The last gear of a robot vacuum's drive turns the wheel axle, without any free turn on it, and must survive 1.2 N m when the wheel jams. Taking the thrust washer's outboard face as zero, the steel axle has a hexagon 4.2 mm across flats from 0.3 to 10.2 mm, a 45° cone down to it from a 4.92 mm journal, and then a clip. An acetal pinion with 10 teeth (module 0.9, shift +0.35) lies from −1.05 to 6.95 mm at 17.1 mm centres, to be slowed 2.8:1, and above it on the same axis turns a wheel 25.3 mm across. A fixed boss 12.2 mm across surrounds the axle up to −0.75 mm, and the case floor is at −2.35 mm. We need 200,000 a year, run in grease.

Slowing 10 teeth by 2.8 gives 28 teeth at module 0.9, 26.4 mm across. The tooth force at a jam is 1.2 / 0.0126 = 95 N, so the rim is 7.5 mm wide and the material is nylon with 30% glass, which is also unlike the acetal pinion.

The torque leaves through a moulded hexagon of 4.16 mm, pressed on the axle's 4.2 mm with no free turn. Its hub is 10.15 mm long, to spread the load along the flats. A conical lead-in seats on the axle's cone and sets the depth.

The rim starts at −1.45 mm, lower than the top of the fixed boss, so the inboard side is recessed round the hub and the boss stands inside it. Above the rim the hub narrows to 7.6 mm, which leaves about 0.7 mm to the wheel turning beside it. The web is 1.8 mm thick, with three gate stubs in its recess.

CAD program (CadQuery, mm):

```python
"""Output gear. z runs outboard, and the brief's zero, the thrust washer's outboard face, lies at z = 24.35."""

import math
import cadquery as cq

FINE_DRAFT = 0.6  # of the hub above the rim
LEAD_IN = 0.3
ROOT_R = 0.5  # inside corners of the mouldings
STAGES = [(0.5, 12, 36, 0.3, 15), (0.5, 15, 49, 0.2, 0), (0.8, 14, 30, 0.2, 0), (0.9, 10, 28, 0.35, 0)]
PRESSURE_ANGLE = 20
BACKLASH = 0.12  # in each mesh
ROOT_FILLET = (0.42, 0.3)  # modules up the flank, and along the root
OUTPUT_Z = (22.9, 30.4)
OUTPUT_HUB_Z = (24.35, 34.5)  # a long grip on the hexagon, up to the axle's clip
OUTPUT_HUB_D = (9.2, 7.6)  # within the rim, and above it
GEAR_WEB = 1.8
GEAR_RIM = 2.7  # modules under the root
OUTPUT_GATES = (7.2, 1.5)
STUB_DRAFT = 3
AXLE_D = 5
AXLE_PLAY = (0.08, 0.1)  # of the axle in its bearings: the first is the journal's, and the second is not used here
AXLE_JOURNAL_D = AXLE_D - AXLE_PLAY[0]
AXLE_FLATS = 4.2  # across the hexagon that drives it
OUTPUT_FLATS = AXLE_FLATS - 0.04  # the gear is pressed on, until its lead-in meets the journal's cone


def tan(degrees):
    return math.tan(math.radians(degrees))


def polar(radius, degrees):
    return radius * math.cos(math.radians(degrees)), radius * math.sin(math.radians(degrees))


OUTPUT_WEB_Z = ((sum(OUTPUT_Z) - GEAR_WEB) / 2, (sum(OUTPUT_Z) + GEAR_WEB) / 2)


def turned(points):
    """A section (radius, z), revolved about an upright axis."""
    return cq.Workplane("XZ").polyline(points).close().revolve(360, (0, 0, 0), (0, 1, 0))


def gear_radii(module, teeth, shift):
    """Root, pitch and tip radius."""
    r = module * teeth / 2
    return r - module * (1.25 - shift), r, r + module * (1 + shift)


def gear_outline(module, teeth, shift, z):
    """Involute teeth with rounded roots, the first on +x."""
    root, pitch, tip = gear_radii(module, teeth, shift)
    pressure = math.radians(PRESSURE_ANGLE)
    base = pitch * math.cos(pressure)
    involute = lambda angle: math.tan(angle) - angle
    at_base = (math.pi / 2 + 2 * shift * tan(PRESSURE_ANGLE)) / teeth - BACKLASH / (4 * pitch) + involute(pressure)
    half = lambda r: math.degrees(at_base - involute(math.acos(min(base / r, 1))))
    low, blend = root + ROOT_FILLET[0] * module, math.degrees(ROOT_FILLET[1] * module / root)
    start = max(base, low)
    radii = [start + (tip - start) * k for k in (0, 0.15, 0.4, 0.7, 1)]
    step = 360 / teeth
    foot = half(root) + blend
    sketch = cq.Workplane("XY", origin=(0, 0, z)).moveTo(*polar(root, -foot))
    for k in range(teeth):
        middle = step * k
        rising = [polar(r, middle - half(r)) for r in radii]
        falling = [polar(r, middle + half(r)) for r in reversed(radii)]
        toes = [polar(low, middle + way * half(low)) for way in (-1, 1)]

        sketch = sketch.bezier([polar(root, middle - half(root)), toes[0]], includeCurrent=True)
        if start > low:
            sketch = sketch.lineTo(*rising[0])
        sketch = (
            sketch.spline(rising[1:], includeCurrent=True)
            .threePointArc(polar(tip, middle), falling[0])
            .spline(falling[1:], includeCurrent=True)
        )
        if start > low:
            sketch = sketch.lineTo(*toes[1])
        sketch = sketch.bezier(
            [polar(root, middle + half(root)), polar(root, middle + foot)], includeCurrent=True
        ).threePointArc(polar(root, middle + step / 2), polar(root, middle + step - foot))
    return sketch.wire()


def web_recess(inner, outer, face, web):
    """From a wheel's face down to its web: a ring groove round a hub."""
    corners = [(inner, face), (outer, face), (outer - 0.2, web), (inner + 0.2, web)]
    return turned(corners).edges(">Z" if web > face else "<Z").fillet(ROOT_R)


def gate_stubs(gates, web, face):
    ring, diameter = gates
    return (
        cq.Workplane("XY", origin=(0, 0, web))
        .workplane(invert=True)
        .polarArray(ring, 0, 360, 3)
        .circle(diameter / 2)
        .extrude(web - face, taper=STUB_DRAFT)
    )


def make_output_gear():
    (low, top), hub, mouth = OUTPUT_HUB_Z, OUTPUT_HUB_D[0] / 2, AXLE_JOURNAL_D / 2 + LEAD_IN
    module, _, teeth, shift, _ = STAGES[3]
    rim = gear_radii(module, teeth, -shift)[0] - GEAR_RIM * module

    gear = gear_outline(module, teeth, -shift, OUTPUT_Z[0]).extrude(OUTPUT_Z[1] - OUTPUT_Z[0])
    for face, web in zip(OUTPUT_Z, OUTPUT_WEB_Z):
        gear = gear.cut(web_recess(hub, rim, face, web))
    gear = gear.cut(cq.Workplane("XY", origin=(0, 0, OUTPUT_Z[0])).circle(hub + 1).extrude(low - OUTPUT_Z[0]))

    upper_hub = (
        cq.Workplane("XY", origin=(0, 0, OUTPUT_Z[1]))
        .circle(OUTPUT_HUB_D[1] / 2)
        .extrude(top - OUTPUT_Z[1], taper=FINE_DRAFT)
    )
    gear = gear.union(upper_hub).union(gate_stubs(OUTPUT_GATES, OUTPUT_WEB_Z[0], OUTPUT_Z[0]))

    hexagon = (
        cq.Workplane("XY", origin=(0, 0, low))
        .polygon(6, OUTPUT_FLATS / math.cos(math.radians(30)))
        .extrude(top - low)
    )
    return gear.cut(hexagon).cut(turned([(0, low), (mouth, low), (0, low + mouth)]))


result = make_output_gear()
```
